An air-driven figure's pelvis carries its trunk on two upright posts, and this is the right one, made once a year. Its datum is the pelvis bar's flat front face, at the height of that bar's axis. An M4 screw comes through the face 3.5 mm above the datum, and a 3 mm dowel stands 4 mm out of it 3 mm below. The waist axis runs from side to side, 70.5 mm up and 1 mm in front of the face. The trunk's bar laps on the outside, its face 2.1 mm outboard of the screw's line, and the pivot screw leaves 7.8 mm for the post between two flanged bushes with 8 mm bodies. In the deepest bow a plate on the trunk's back comes to 9.2 mm behind the waist axis, 27.5 mm above it. An M4 x 8 cap screw sits in the post's outer side, 16 mm above the datum, and holds no other part. A tug on an arm can load the pivot with 110 N fore and aft.

The post has to stand on a flat, rise 70 mm and end in a thin pivot blade. A turned 20 mm bar in 6061-T6, milled on three sides, gives all three.

Its foot is cut back to 1 mm behind the bar's axis. The half lap puts the waist axis where the brief wants it, and the dowel keeps the post upright on a single screw. At the top of this lap the tug bends it with 110 N × 60 mm = 6.6 N m, about 30 MPa.

From 44 mm up, two flats leave a blade 7.8 mm thick, with its outer face 1 mm outboard. That leaves room for the 1 mm bush flange and 0.1 mm of play. The 8 mm bush bore is reamed through.

The top rear edge is milled to 7.5 mm behind the axis, which clears the trunk's plate by 1.7 mm. The outer side also has an M4 thread 16 mm up.

The model, in build123d:

```python
"""Right post.

The origin lies on the post's own axis, 1 mm in front of the pelvis bar's flat face and at the height of that bar's axis.
z points up, +y to the back and -x outboard. The post is drawn as the left one, whose outboard side is +x, then mirrored.
"""

import math
from build123d import *

BAR_D = 20  # every limb is turned to this
BAR_EDGE = 0.8  # chamfer on the bars' ends
CENTRE_D, CENTRE_DEPTH, CENTRE_MOUTH = 2.5, 5, 4  # 60 degree centre holes
LEAD = 0.3  # lead-in of bores, spigots and threads
PITCH = {3: 0.5, 4: 0.7, 5: 0.8}
TIGHT = 0.02
PAST = 30  # how far a cut runs past the bar
PIVOT_LONG = 16
WAIST_PIVOT_LONG = 12
PIVOT_PILOT = 2
BUSH_OD = 8
FLANGE_T = 1
END_PLAY = 0.2
HUB, WAIST_HUB = (long - PIVOT_PILOT - 2 * FLANGE_T - END_PLAY for long in (PIVOT_LONG, WAIST_PIVOT_LONG))  # a link's thickness between its bushes
DOWEL_D = 3
DOWEL_DEPTH = 6
PELVIS_FLAT = 4.5
PELVIS_SCREW_Z, PELVIS_DOWEL_Z, POST_THREAD = 3.5, -3, 7.6
POST_Y = -5.5
POST_FOOT = -7
POST_LAP_TO = 10.5
POST_TOP = 98
WAIST_Z, POST_FLAT, POST_FLAT_FROM = 70.5, 1, 44
POST_RELIEF, POST_RELIEF_FROM = 7.5, 85  # room for the plate on the trunk's back in a bow
POST_SCREW_Z, POST_SCREW_SEAT, POST_SCREW_THREAD = 16, 9, 9.5  # the screw in a post's outer side
CHEST_HEAD_D = 8
X, Y, Z = Vector(1, 0, 0), Vector(0, 1, 0), Vector(0, 0, 1)
CUT = Mode.SUBTRACT


def block(xs, ys, zs, mode=Mode.ADD):
    """A box between the given bounds."""
    with Locations((sum(xs) / 2, sum(ys) / 2, sum(zs) / 2)):
        Box(*(abs(b - a) for a, b in (xs, ys, zs)), mode=mode)


def flat(side, height, start, end):
    """Mills the bar's side ("+x", "-y", ...) down to that height over the axis, from z = start to end."""
    sign = 1 if side[0] == "+" else -1
    depth, across = (sign * height, sign * PAST), (-PAST, PAST)
    block(*((depth, across) if side[1] == "x" else (across, depth)), (start, end), CUT)


def turned(outline, at=(0, 0, 0), along=Z, mode=Mode.ADD):
    """A body of revolution from its (radius, height) outline."""
    with BuildPart() as body:
        with BuildSketch(Plane.XZ):
            Polygon(*outline, align=None)
        revolve(axis=Axis.Z)
    add(body.part.moved(Location(Plane(at, z_dir=along))), mode=mode)


def pin(d, start, end, at=(0, 0, 0), along=Z, edge=0, mode=Mode.ADD):
    """A cylinder, with both ends chamfered by edge."""
    r = d / 2
    rim = [(r - edge, start), (r, start + edge), (r, end - edge), (r - edge, end)] if edge else [(r, start), (r, end)]
    turned([(0, start), *rim, (0, end)], at, along, mode)


def hole(d, depth, at, along, lead=LEAD, point=True):
    """A drilled hole, from a face at `at` inward, with its lead-in and the drill's point."""
    r = d / 2
    mouth = [(r + lead, 0), (r, lead)] if lead else [(r, 0)]
    turned([(0, 0), *mouth, (r, depth), (0, depth + (0.3 * d if point else 0))], at, along, CUT)


def tapped(d, depth, at, along, pitch=None, core=None, lead=LEAD):
    """A blind thread, and the tap drill's hole that runs on past it."""
    pitch = pitch or PITCH[d]
    hole(core or d - pitch, depth + 2 * pitch, at, along, 0)
    hole(d, depth, at, along, lead, False)


def spot_face(d, at, outward):
    pin(d, 0, PAST, at, outward, mode=CUT)


def centre_hole(z, inward):
    hole(CENTRE_D, CENTRE_DEPTH, (0, 0, z), inward, 0)
    turned([(0, 0), (CENTRE_MOUTH / 2, 0), (0, CENTRE_MOUTH / 2 / math.tan(math.radians(30)))], (0, 0, z), inward, CUT)


def limb(start, end, centres=(True, True)):
    """The turned blank of a limb."""
    pin(BAR_D, start, end, edge=BAR_EDGE)
    for z, inward, drilled in zip((start, end), (Z, -Z), centres):
        if drilled:
            centre_hole(z, inward)


def bush_seat(at, along, long):
    """The reamed bore for a pair of bushes, with a lead-in at each end."""
    r = BUSH_OD / 2
    turned([(0, 0), (r + LEAD, 0), (r, LEAD), (r, long - LEAD), (r + LEAD, long), (0, long)], at, along, CUT)


def make_left_post():
    lap = -POST_Y - PELVIS_FLAT
    with BuildPart() as post:
        limb(POST_FOOT, POST_TOP, (False, False))
        flat("+y", lap, POST_FOOT, POST_LAP_TO)
        flat("+y", POST_RELIEF, POST_RELIEF_FROM, POST_TOP)
        flat("+x", POST_FLAT, POST_FLAT_FROM, POST_TOP)
        flat("-x", WAIST_HUB - POST_FLAT, POST_FLAT_FROM, POST_TOP)
        bush_seat((POST_FLAT, 0, WAIST_Z), -X, WAIST_HUB)
        tapped(4, POST_THREAD, (0, lap, PELVIS_SCREW_Z), -Y)
        hole(DOWEL_D + TIGHT, DOWEL_DEPTH, (0, lap, PELVIS_DOWEL_Z), -Y)
        spot_face(CHEST_HEAD_D, (POST_SCREW_SEAT, 0, POST_SCREW_Z), X)
        tapped(4, POST_SCREW_THREAD, (POST_SCREW_SEAT, 0, POST_SCREW_Z), -X)
    return post.part


part = make_left_post()

with BuildPart() as other:
    add(mirror(part, Plane.YZ, mode=Mode.PRIVATE))

result = other.part
```
